A small gear on a toy's drive motor turns a 32-tooth crown gear at a reduction of 3.2, in module 0.5 with a 20° pressure angle. The motor's knurled shaft is 2 mm thick and 9 mm long, its bearing boss takes up the first 1.6 mm, and the crown gear's axis crosses the shaft's line at a right angle 13 mm from the motor's face; the crown's teeth stand between 7.8 and 8.75 mm from that axis, on a disc whose face lies 3.3 mm from the shaft's line, and its hub has a radius of 2.1 mm. The gear runs greased in a closed case at up to 13,000 rpm and 0.8 mNm, and 200,000 are needed a year.

A reduction of 3.2 from 32 teeth means ten teeth. The load is small, 0.8 mNm / 2.5 mm = 0.32 N at the pitch circle, so moulded acetal does.

The teeth are shifted outward by 0.3 module. That leaves 1.05 mm between bore and tooth root, where the unshifted form would leave 0.9 mm. The tips then reach 3.15 mm, which clears the crown's disc by 0.15 mm.

The bore is 1.95 mm, a press fit on the knurled shaft, with a lead-in at one end. The gear is 4 mm long although the crown's teeth are only 0.95 mm wide. The length gives the press fit its grip, and pressed on from 2.5 mm off the motor's face it overlaps the crown's teeth by more than 1 mm at both ends. The pin gate sits on an end face, away from the flanks.

CAD program (CadQuery, mm):

```python
"""Pinion. Its axis is Z; the end at z = 0, with the bore's lead-in, looks to the motor and lies 2.5 mm off the motor's face."""

import math
import cadquery as cq

PINION_BORE_R = 0.975
MODULE = 0.5
PRESSURE_ANGLE = 20
SHIFT = 0.3
BACKLASH = 0.07
PINION_TEETH = 10


def polar(radius, degrees):
    return (radius * math.cos(math.radians(degrees)), radius * math.sin(math.radians(degrees)))


def turned(profile):
    """A body of revolution from (radius, height) corners."""
    return cq.Workplane("XZ").polyline(profile).close().revolve(360, (0, 0), (0, 1))


def bore(radius, start, end):
    """A hole that has its radius at end and a lead-in at start."""
    step = math.copysign(0.25, end - start)
    return turned([(0, start), (radius + 0.2, start), (radius, start + step), (radius, end), (0, end)])


def tooth_half_angle(teeth, shift, radius):
    pitch, slant = MODULE * teeth / 2, math.radians(PRESSURE_ANGLE)
    rolled = math.acos(min(pitch * math.cos(slant) / radius, 1))
    thick = MODULE * (math.pi / 2 + 2 * shift * math.tan(slant)) - BACKLASH
    return math.degrees(thick / (2 * pitch) + math.tan(slant) - slant - math.tan(rolled) + rolled)


def teeth_outline(teeth):
    """Involute teeth, one of them on +X. Pinions are shifted out, and wheels in."""
    shift = SHIFT if teeth == PINION_TEETH else -SHIFT
    root, tip = MODULE * (teeth / 2 + shift - 1.25), MODULE * (teeth / 2 + shift + 1)
    flank = [(r, tooth_half_angle(teeth, shift, r)) for r in (root, (root + tip) / 2, tip)]
    outline = cq.Workplane("XY").moveTo(*polar(root, -flank[0][1]))
    for k in range(teeth):
        rising, falling = ([polar(r, 360 * k / teeth + way * half) for r, half in flank] for way in (-1, 1))
        if k > 0:
            outline = outline.lineTo(*rising[0])
        outline = (
            outline.threePointArc(rising[1], rising[2])
            .lineTo(*falling[2])
            .threePointArc(falling[1], falling[0])
        )
    return outline.close()


gear = teeth_outline(PINION_TEETH).extrude(4).cut(bore(PINION_BORE_R, 0, 4))

result = gear
```
